Overnight, a lid closes the roof opening of a chamber that stays at -30 °C. Design its rigid top, which carries an insulating slab. Measure from the middle of the opening, x down the 15° slope and y across, with z = 0 at the seat.
- Seat: a flat rim 285 x 384 mm outside, 265 x 364 mm inside.
- Slab: 259 x 358 mm foam, 16 mm thick, carried underneath. It has cut-outs for hand holds, 80 mm long, at y = ±151 to ±179.
- Room on the seat: x = -149 to 152, between an open window and a cover; y = ±203, between two rails.
- One person lifts it off with both hands, from above, as nothing can be gripped at the edges. Weight: about 11 N at most.
- No air path through it.
- Wiped with 70% ethanol. 150 a year.

The lid has to seal by its own weight and be lifted without an edge to hold. I cast it in polyurethane in a soft tool that parts upward; the hand holds then need no separate pieces.

The plate is 292 x 400 mm and 6 mm thick. It covers the whole seat and keeps 3 mm from each rail.

Two finger pockets lie 328 mm apart, each 70 x 16 mm and 19 mm deep. They sink into the slab's cut-outs, because a pocket in the plate alone would be too shallow to grip. Their walls and floors are closed and 4 mm thick, so no air passes.

A raised field of 222 x 278 mm makes the middle 9 mm thick, (9/6)³ = 3.4 times as stiff as the plain plate. Nine low ribs cross it, and a shallow seat takes the badge.

The weight of about 11 N is an estimate, to be checked on the first casting.

The model, in CadQuery:

```python
"""Night plug. The origin is the plate's middle, 1 mm down the slope (x = 1) from the middle of the opening; z = 0 is the seat."""

import cadquery as cq

PLUG = (292, 400, 6)
PLUG_CORE = 16
FINGER_Y = 164


def blocks(places, length, width, r, z0, z1):
    """Blocks with rounded upright corners, centred on the (x, y) places, from z0 to z1."""
    return (
        cq.Workplane("XY", origin=(0, 0, z0))
        .pushPoints(places)
        .box(length, width, z1 - z0, centered=(True, True, False))
        .edges("|Z")
        .fillet(r)
    )


def rounded(length, width, r):
    return cq.Sketch().rect(length, width).vertices().fillet(r)


top = PLUG[2]
fingers = [(0, -FINGER_Y), (0, FINGER_Y)]

plug = blocks([(0, 0)], *PLUG[:2], 6, 0, top).faces(">Z").edges().fillet(2)

frustum = (
    cq.Workplane("XY", origin=(0, 0, top))
    .placeSketch(
        rounded(222, 278, 4),
        rounded(216, 272, 3).moved(cq.Location(cq.Vector(0, 0, 3))),
    )
    .loft(ruled=True)
)

plug = (
    plug.union(frustum)
    .union(blocks([(-2, 30 * k) for k in range(-4, 5)], 118, 5, 2.4, top, top + 5))
    .cut(blocks([(82, 0)], 28, 70, 5, top + 2, top + 3))  # the badge's seat
    .union(blocks(fingers, 94, 38, 6, top, top + 1))
    .union(blocks(fingers, 78, 24, 10, -PLUG_CORE, 0))
    .cut(blocks(fingers, 70, 16, 6, 4 - PLUG_CORE, top + 1))
    .copyWorkplane(cq.Workplane("XY", origin=(0, 0, top)))
    .rarray(2 * 52, 2 * 193, 2, 2)
    .hole(6, 1.5)
)

result = plug
```
